- Brings water to a copper hood inside a vacuum pump and takes it out again.
- Datum: the pump's axis, in a level plane 70 mm below the inlet's face.
- Hood: a cone, 162 mm in outside radius at that plane, widening downward at 25° from vertical. The tube must cool it all round as far as possible.
- Wall: 800 mm bore, with two parallel glands 140 mm apart. Each seals on a 12.7 mm tube with an O-ring.
- Outside, a 1/2 inch compression coupling takes the last 23 mm of each end, up to 462 mm from the axis along the tube. Its ferrules are nylon, and come off the tube again.
- Hood and tube are lowered together off centre, then slid sideways into the glands. They come out the same way for cleaning.
- In use the hood rises 3 mm at its middle, where it sits loose under its nut and is free to tilt.
- Water at 4 bar inside; high vacuum and oil vapour outside.
- 60 a year.

A water leak inside the vacuum would stop the furnace, so the tube has no joint of its own there. One piece of tube, about 1.5 m long, forms the hoop and both legs, and the only connections are outside the wall.

Soft copper bends well, carries heat and brazes to the copper hood. It is 12.7 × 1.2 mm: the outside suits the glands and couplings, and water at 4 bar gauge, which is 5 bar against the vacuum, stresses the wall by only 0.5 × 5.15 / 1.2 = 2.1 MPa. Hood and tube are nickel plated together.

The hoop's centre radius is 169.4 mm, which leaves 0.1 mm to the cone for the braze. It covers 281° before two 105 mm bends lead into the legs.

The legs are straight and parallel, 140 mm apart. That lets both slide through their glands in one movement. It also lets them tilt together when the hood rises: 3 mm over about 410 mm is 0.4°, which the O-rings can follow without the tube bending.

The part in build123d (millimetres):

```python
"""Cold cap tube."""

from math import acos, cos, hypot, sin
from build123d import *

BRAZE_GAP = 0.1
TUBE_D, TUBE_WALL = 12.7, 1.2
COLD_Z, COLD_T, COLD_TOP_R = 1570.5, 3, 140
COLD_RIM_R, COLD_H, COLD_BEND = 208, 145, 105
FEED_Z = 1530
FEED_X = 70
FEED_END = 462


def cold_tube_path():
    """A hoop on the cap's cone, with two parallel legs along +x."""
    slope = (COLD_RIM_R - COLD_TOP_R) / COLD_H
    hoop = COLD_TOP_R + (COLD_Z - FEED_Z) * slope + (COLD_T + BRAZE_GAP + TUBE_D / 2) * hypot(1, slope)
    angle = acos((FEED_X + COLD_BEND) / (hoop + COLD_BEND))
    knee, x, y = (hoop + COLD_BEND) * sin(angle), hoop * sin(angle), hoop * cos(angle)
    around = Edge.make_three_point_arc((x, y), (-hoop, 0), (x, -y))
    return [Edge.make_line((FEED_END, FEED_X), (knee, FEED_X)), Edge.make_tangent_arc((knee, FEED_X), (-1, 0), (x, y)), around,
            Edge.make_tangent_arc((x, -y), around % 1, (knee, -FEED_X)), Edge.make_line((knee, -FEED_X), (FEED_END, -FEED_X))]


path = cold_tube_path()
d = TUBE_D
wall = TUBE_WALL

with BuildPart() as part:
    with BuildSketch(Plane(path[0] @ 0, z_dir=path[0] % 0)):
        Circle(d / 2)
        if wall:
            Circle(d / 2 - wall, mode=Mode.SUBTRACT)
    sweep(path=Wire(path))

result = part.part
```
